Each levelling link of a floor jack turns on one of these at its rear end, swinging 69 degrees. The jack's side plate is 8 mm thick with a 16.2 mm hole; 0.5 mm inside it lies the link, 10 mm thick, with a 20 mm hole that may be altered. The link pushes along its length with up to 38 kN. At full height the lifting arm's flange passes 13 mm from the plate's inner face, so it all but brushes the link, while outside the plate there is free room for a tool. The plates are closed before this joint is tightened, so nobody can reach its inner end. Needed: 40,000 a year.

Only 2.5 mm is free between link and flange, so the head has to lie inside the link. It is a countersunk head 25.5 mm across and 3.3 mm high, flush with the link's face.

A 19.8 mm shoulder runs in the link's hole and ends against the side plate. The nut therefore clamps the plate and leaves the link free to turn. Beyond the shoulder the bolt is M16: 38 kN over its 157 mm² is 242 MPa in shear, against about 370 for class 8.8. The push also bends the bolt, since it acts about 3.9 mm from the plate, midway along the shoulder's length in the link: that is 146 N m. With a loose nut, bending and shear would come to about 670 MPa in the thread, past the yield of 640. A clamp of 36 kN keeps the shoulder's whole face on the plate, so the nut must be tightened to 150 N m. Some 20 of that goes into its locking, and the rest clamps with about 40 kN; tension and shear then come to about 490 MPa.

The flush head offers no grip, so the threaded tip has a slot, 2 mm wide and 3 mm deep, that holds the bolt while the nut goes on. The thread reaches 26 mm past the plate for a washer and a locking nut. The bolt is cold headed from 23MnB4 with a rolled thread, the cheapest way in this number, and zinc plated.

The part in FreeCAD (millimetres):

```python
"""Link bolt: z runs outward from where head and shoulder meet; the side plate's inner face is at z = 7.2."""

import FreeCAD as App
import Part
from FreeCAD import Vector

PLAY = 0.1  # off the shoulder's radius, so that the link turns on it
PLATE_T = 8
PIN_D = 20
DRIVER_SLOT = (2, 3)  # width and depth, in the threaded tip, to hold the bolt while its nut goes on
NUT_END = 25
LINK_GRIP, LINK_BOLT_HEAD = 7.2, (25.5, 3.3)  # countersunk, to pass the arm's flange

(d, h), end = LINK_BOLT_HEAD, LINK_GRIP + PLATE_T + NUT_END + 1
pin_r = PIN_D / 2 - PLAY

profile = Part.makePolygon([
    Vector(x, 0, z)
    for x, z in [
        (0, -h),
        (d / 2, -h),
        (d / 2, 0.5 - h),
        (pin_r, 0),
        (pin_r, LINK_GRIP),
        (8, LINK_GRIP),
        (8, end - 1),
        (7, end),
        (0, end),
        (0, -h),
    ]
])
bolt = Part.Face(profile).revolve(Vector(0, 0, 0), Vector(0, 0, 1), 360)

slot = Part.makeBox(
    PIN_D, DRIVER_SLOT[0], 2 * DRIVER_SLOT[1],
    Vector(-PIN_D / 2, -DRIVER_SLOT[0] / 2, end - DRIVER_SLOT[1]),
)

result = bolt.cut(slot)
Part.show(result)
```
